Under the robot's carriage we need one part that meets the end buffers and also anchors the drive belt. Twenty a year.

Origin: belt centreline x = 0, part's middle y = 0 along the travel, carriage underside z = 0.

- Carriage: 15 mm plate, countersunk for M6 x 25 at x = -50 and 0, y = ±28. It also has clear holes for M5 x 35 at x = ±20, y = ±28.
- Those M5 screws pull up a toothed plate, 56 x 80, that clamps the 25 mm belt. The belt's back must lie at z = -12.
- Buffers: 40 mm diameter, centred at x = -54, z = -28. They must meet faces at y = ±40.
- Light sensors look at the same faces at x = -66 and -42, z = -55.
- Keep within x = -79 to 40 and above z = -68.

Loads: 1.1 kN of belt pull, and about 1.8 kN at a buffer (71 kg at 0.5 m/s, stopped in 10 mm).

Two jobs at two depths give a stepped block. It is milled from 6061-T6 in two set-ups, so the belt seat and both buffer faces are true to the carriage.

The deep end spans x = -76 to -32, which covers the 40 mm buffer with 2 mm to spare at each side. It reaches down to z = -62, because the sensors look at z = -55. The block is 80 mm long, which puts its end faces where the buffers must meet them.

The thin end, out to x = 28, is 12 mm thick, so its underside is the belt's seat. Four 5.5 mm holes let the clamp plate's screws pass either side of the belt.

Four M6 screws hold the block. Through the 15 mm carriage, M6 x 25 leaves 10 mm of thread, and the two tips above the belt stop 2 mm short of it. A buffer blow, 28 mm below the carriage, adds 1,800 x 28 x 68 / (2 x 4,768) = 360 N of tension to a far screw.

The model, in CadQuery:

```python
"""Striker. Under the carriage: its thick end meets the buffers, and the belt's ends are clamped to its thin end.

It is drawn where it sits in the machine, with z up from the floor: the brief's origin lies at x = 0, y = 1440, z = 116.
"""

import math
import cadquery as cq

PITCH = {5: 0.8, 6: 1}
CLEARANCE = {5: 5.5, 6: 6.6}

GUIDE_TOP = 30
PULLEY_PITCH, PULLEY_TEETH = 5, 30  # HTD 5M
PULLEY_BACK = 1.1  # from the pitch line out to the belt's back
PULLEY_RADIUS = PULLEY_PITCH * PULLEY_TEETH / (2 * math.pi)
FOOT_H = 24
SLEEPER_T = 12
BED_Z = FOOT_H + SLEEPER_T
BEAM_H = 40
TRACK_PAD_SEAT = 10
RAIL_Z = BED_Z + BEAM_H + TRACK_PAD_SEAT
CARRIAGE_T = 15
CARRIAGE_Z = RAIL_Z + GUIDE_TOP
BELT_Z = 79
STRIKER_X, STRIKER_Y, STRIKER_BOTTOM, STRIKER_STEP = (-76, 28), (1400, 1480), 54, -32
BELT_TOP = BELT_Z + PULLEY_RADIUS + PULLEY_BACK
SCREW_Y = (1412, 1468)
STRIKER_SCREW_D, STRIKER_SCREW_LENGTH = 6, 25
BELT_PLATE_SCREW_D, BELT_PLATE_SCREW_LENGTH = 5, 35


def bores(body, d, xs, depth):
    """Holes down from the carriage's top, where the screws' heads bear."""
    return (
        body.copyWorkplane(cq.Workplane("XY", origin=(0, 0, CARRIAGE_Z + CARRIAGE_T)))
        .pushPoints([(x, y) for x in xs for y in SCREW_Y])
        .circle(d / 2)
        .cutBlind(-depth)
    )


def blind_threads(body, d, xs, depth):
    """Threads at their major diameter, with the tap drill's hole running on below them."""
    body = bores(body, d, xs, depth)
    return bores(body, d - PITCH[d], xs, depth + 2 * PITCH[d])


striker = (
    cq.Workplane("XZ", origin=(0, STRIKER_Y[1], 0))
    .polyline([
        (STRIKER_X[0], STRIKER_BOTTOM),
        (STRIKER_STEP, STRIKER_BOTTOM),
        (STRIKER_STEP, BELT_TOP),
        (STRIKER_X[1], BELT_TOP),
        (STRIKER_X[1], CARRIAGE_Z),
        (STRIKER_X[0], CARRIAGE_Z),
    ])
    .close()
    .extrude(STRIKER_Y[1] - STRIKER_Y[0])
)
striker = bores(striker, CLEARANCE[BELT_PLATE_SCREW_D], (-20, 20), BELT_PLATE_SCREW_LENGTH)
striker = bores(striker, 6, (0,), 2 * CARRIAGE_T)
striker = blind_threads(striker, STRIKER_SCREW_D, (-50,), STRIKER_SCREW_LENGTH + 2)

result = striker
```
